A ward robot's drive wheel has its motor inside. This part is the rotating outer half of the hub. Measure from the tyre's middle plane, outboard positive, in mm.

- Tyre: solid rubber, seat 144 diameter from −16 to +16, bonded on. It must not creep off outboard.
- Motor's magnet ring: 126 outside, from −6 to +12, bonded in.
- Motor's stator, fixed on the axle inside that ring: 111 outside up to +11, its windings 101 outside up to +14.5. The hub must not touch it.
- Ball bearing: 28 outside, 8 wide, from 16 to 24, on a fixed axle that ends at 24.
- Inboard cover: meets the hub at −16, with a spigot 125.9 diameter and 3 long, and six 4.5 holes on a 135 circle.
- Loads: 230 N radial, 12 N m peak, 96 rpm.
- Wet floors; no water may enter from outboard.
- Room outboard: up to 25 near the rim, 55 near the axle.
- 400 a year.

The bearing, magnet ring and tyre must run true to one another, and all three seats are round. I turn the part from 6061-T6 bar.

The rim runs from a 126 mm bore to 144 mm outside. Its 9 mm wall takes six M4 threads, 10 mm deep, with 2.5 mm of metal either side. The bore steps in to 120 mm at +12, which stops the magnet ring at its depth. A 148 mm lip outboard keeps the tyre on.

A 4 mm web joins rim and bearing. It starts at +16, 1.5 mm clear of the windings. The bearing needs more depth than that, so a conical boss rises to 28 mm round it. The boss is closed by a 2.5 mm end wall, which keeps water out and clears the axle's end by 1.5 mm.

The bearing seat is 27.98 mm, a light grip. Warmed by 50 °C it grows about 0.03 mm, so the shell drops over the bearing without loading the balls.

The part in OpenSCAD (millimetres):

```openscad
// Hub shell.

$fn = 96;

HUB_R = 72;
HUB_LIP_R = 74;
HUB_BORE_R = 63;
HUB_HALF = 16;
HUB_WALL = 4;
HUB_BOLT_R = 67.5;
OUTER_BEARING = [12, 28, 8];  // 6001
OUTER_BEARING_Z = 16;
BEARING_GRIP = 0.01;
HUB_THREAD = [4, 10];  // diameter, depth
PITCH = 0.7;  // M4
eps = 0.01;

// The room that a drill leaves under z = 0.
module blind(d, depth) {
    rotate_extrude()
        polygon([[0, eps], [0, -depth - 0.3 * d], [d / 2, -depth], [d / 2, eps]]);
}

// A blind tapped hole, drilled three pitches deeper than the thread.
module tap(d, depth) {
    blind(d - PITCH, depth + 3 * PITCH);
    translate([0, 0, -depth])
        cylinder(d = d, h = depth + eps);
}

seat = OUTER_BEARING[1] / 2 - BEARING_GRIP;
floor_z = OUTER_BEARING_Z + OUTER_BEARING[2] + 0.2;
face = HUB_HALF + HUB_WALL;

// The bore from the axis to the mouth.
inside = [
    [0, floor_z + 1.3],
    [11.5, floor_z + 1.3],
    [11.5, floor_z],
    [seat, floor_z],
    [seat, HUB_HALF + 0.5],
    [seat + 0.5, HUB_HALF],
    [HUB_BORE_R - 3, HUB_HALF],
    [HUB_BORE_R - 3, 12],
    [HUB_BORE_R, 12],
    [HUB_BORE_R, 0.5 - HUB_HALF],
    [HUB_BORE_R + 0.5, -HUB_HALF]
];

// The outside from the mouth back to the axis.
outside = [
    [HUB_R - 0.5, -HUB_HALF],
    [HUB_R, 0.5 - HUB_HALF],
    [HUB_R, HUB_HALF],
    [HUB_LIP_R, HUB_HALF],
    [HUB_LIP_R, face - 0.5],
    [HUB_LIP_R - 0.5, face],
    [24, face],
    [18, face + 8],
    [0, face + 8]
];

difference() {
    rotate_extrude($fn = 360)
        polygon(concat(inside, outside));

    for (a = [0 : 60 : 300])
        rotate([0, 0, a])
            translate([0, -HUB_BOLT_R, -HUB_HALF])
                rotate([180, 0, 0])
                    tap(HUB_THREAD[0], HUB_THREAD[1]);
}
```
